Four identical rods tie the two end frames of an underwater vehicle together and serve as accessory bars. Stations run along the rod from its middle, positive forward.

- Accessories clamp on an 8 mm round bar and locate by a 4 mm cross pin in 30 mm steps, at stations 125 to 185 and 2 to −178. Sockets on the hull take up the space between
- Frame sockets end at stations ±229; an M4 screw enters each end, 9 mm deep
- A collar holds the rod by an M3 set screw at 20.5
- On two of the rods a tether eye is held the same way at −216.7. It brings 200 N along the rod and a 5.5 N·m bending couple
- A 2.2 kg sampler may hang anywhere between collar and rear frame, a span of 241 mm
- Salt water, wet and dry by turns
- 4,000 a year

The accessories fix the 8 mm diameter, so the question is whether aluminium is strong enough. At the tether eye I take the section as a 7 mm round with the screw's drilling in it, about 32 mm³. Then 5,500/32 gives about 170 MPa, and 6061-T6 yields near 275. The sampler at mid-span gives 21.6 × 241/4 = 1,300 N·mm, only 30 MPa at a notch.

Each rod is sawn to 458 mm from round bar, chamfered, notched, drilled and anodised. Ten round-bottomed notches, 0.9 mm deep, take the cross pins.

Both ends are tapped M4 for 10.5 mm. Two shallow seats, 3.3 mm wide and 1 mm deep, give the set screws an edge to bear on, where a plain rod would leave only friction. All four rods get both seats, so there is one part to stock.

The part in CadQuery (millimetres):

```python
"""Rod."""

import cadquery as cq

ROD_D = 8
ROD_END = 229

COARSE = {4: 0.7}

NOTCHES, NOTCH_D, NOTCH_DEPTH = [185, 155, 125, *range(2, -179, -30)], 4, 0.9
ROD_SEATS, ROD_SEAT_DEPTH = (20.5, -216.7), 1  # for the set screws of lock collar and tether bar

rod = (
    cq.Workplane("XY")
    .circle(ROD_D / 2)
    .extrude(ROD_END, both=True)
    .edges("%CIRCLE")
    .chamfer(0.4)
)

notches = (
    cq.Workplane("YZ")
    .pushPoints([(ROD_D / 2 + NOTCH_D / 2 - NOTCH_DEPTH, z) for z in NOTCHES])
    .circle(NOTCH_D / 2)
    .extrude(ROD_D / 2, both=True)
)
rod = rod.cut(notches)

# a thread is plain, at its major diameter
for end in (">Z", "<Z"):
    rod = rod.faces(end).workplane().cboreHole(4 - COARSE[4], 4, 10.5, 12)

seats = (
    cq.Workplane("XZ", origin=(0, ROD_D / 2 - ROD_SEAT_DEPTH, 0))
    .pushPoints([(0, z) for z in ROD_SEATS])
    .circle(3.3 / 2)
    .extrude(-(ROD_SEAT_DEPTH + 0.5))
)
rod = rod.cut(seats)

result = rod
```
